Background: a 3 kg cleaning robot drives on two wheels, on tiles, wood and short rugs, often wet from its own mop. Design the tread that goes on the plastic wheel. 100,000 are needed a year.

Requirements, from the wheel's axis and its inboard face, in mm:
- The axle runs 34 above the floor.
- The ABS rim is 56 across and 18 wide, narrowing by 0.4 in diameter toward outboard. An inboard lip, 58.4 across, is 1.2 wide.
- Six ribs on the rim, 2.4 wide and 1.2 high, run from 1.2 to 15 across it.
- The wheel arch has a radius of 36.2.
- Load is 57 N when someone leans on the robot; drive torque peaks at 0.44 N·m.
- It must not creep round the rim or come off.

Grip on a wet floor comes from soft edges that break the water film. I mould TPE, in a grade made to bond to ABS, directly over the rim, which leaves no separate ring to stretch on or lose.

The tyre is 68 across, leaving 2.2 to the arch. Two rows of 20 blocks are staggered by half a pitch, so one row bears while the other has a gap and the wheel rolls more evenly. Grooves are 2.5 deep over a continuous band 3.5 thick. The blocks widen toward their roots, which keeps them from folding under drive.

The six ribs fill matching slots. At peak torque they share 0.44 / 0.0286 = 15 N, under 3 N each, so the bond alone doesn't carry the drive. Sideways it does stand alone: the rim narrows toward outboard and has no lip there, so a plain TPE, which doesn't bond to ABS, could slide off.

The mould parts at mid-width, between the two rows, where each half can release its own blocks. Both outer edges are chamfered by about 1.2.

CAD program (CadQuery, mm):

```python
"""Tyre."""

from math import cos, radians, sin
import cadquery as cq

LEAST_DRAFT = 0.6
WHEEL_D = 68
WHEEL_W = 18
RIM_D = 56
TREAD_DEPTH = 2.5
TREAD_BLOCKS = 20
TYRE_KEYS = 6


def polar(r, angle, centre=(0, 0)):
    return centre[0] + r * cos(radians(angle)), centre[1] + r * sin(radians(angle))


def ring(feature, count, start=0):
    """Copies of a feature, evenly turned about z."""
    return (
        cq.Workplane("XY")
        .polarArray(0, start, 360, count)
        .eachpoint(lambda loc: feature.val().moved(loc))
    )


HUB_LIP = 1.2

r, tip, mid, half = RIM_D / 2, WHEEL_D / 2, WHEEL_W / 2, 360 / TREAD_BLOCKS * 0.3
block = [polar(tip - 4, -half * 1.25), polar(tip + 0.3, -half), polar(tip + 0.3, half), polar(tip - 4, half * 1.25)]
lower = cq.Workplane("XY").polyline(block).close().extrude(mid)
upper = cq.Workplane("XY").workplane(offset=mid).polyline(block).close().extrude(WHEEL_W - mid)

profile = (
    cq.Workplane("YZ")
    .polyline([
        (r + 1.2, 0), (tip - 1.2, 0), (tip, 1.4), (tip, WHEEL_W - 1.4),
        (tip - 1.2, WHEEL_W), (r - 0.2, WHEEL_W), (r, HUB_LIP), (r + 1.2, HUB_LIP),
    ])
    .close()
    .revolve(360, (0, 0, 0), (0, 1, 0))
)

key = (
    cq.Workplane("XY", origin=(r + 0.1, 0, HUB_LIP))
    .rect(2.2, 2.4)
    .extrude(WHEEL_W - 3 - HUB_LIP, taper=LEAST_DRAFT)
)

tyre = (
    cq.Workplane("XY")
    .circle(WHEEL_D / 2 - TREAD_DEPTH)
    .extrude(WHEEL_W)
    .union(ring(lower, TREAD_BLOCKS))
    .union(ring(upper, TREAD_BLOCKS, 180 / TREAD_BLOCKS))
    .intersect(profile, clean=True)
    .cut(ring(key, TYRE_KEYS))
)

result = tyre
```
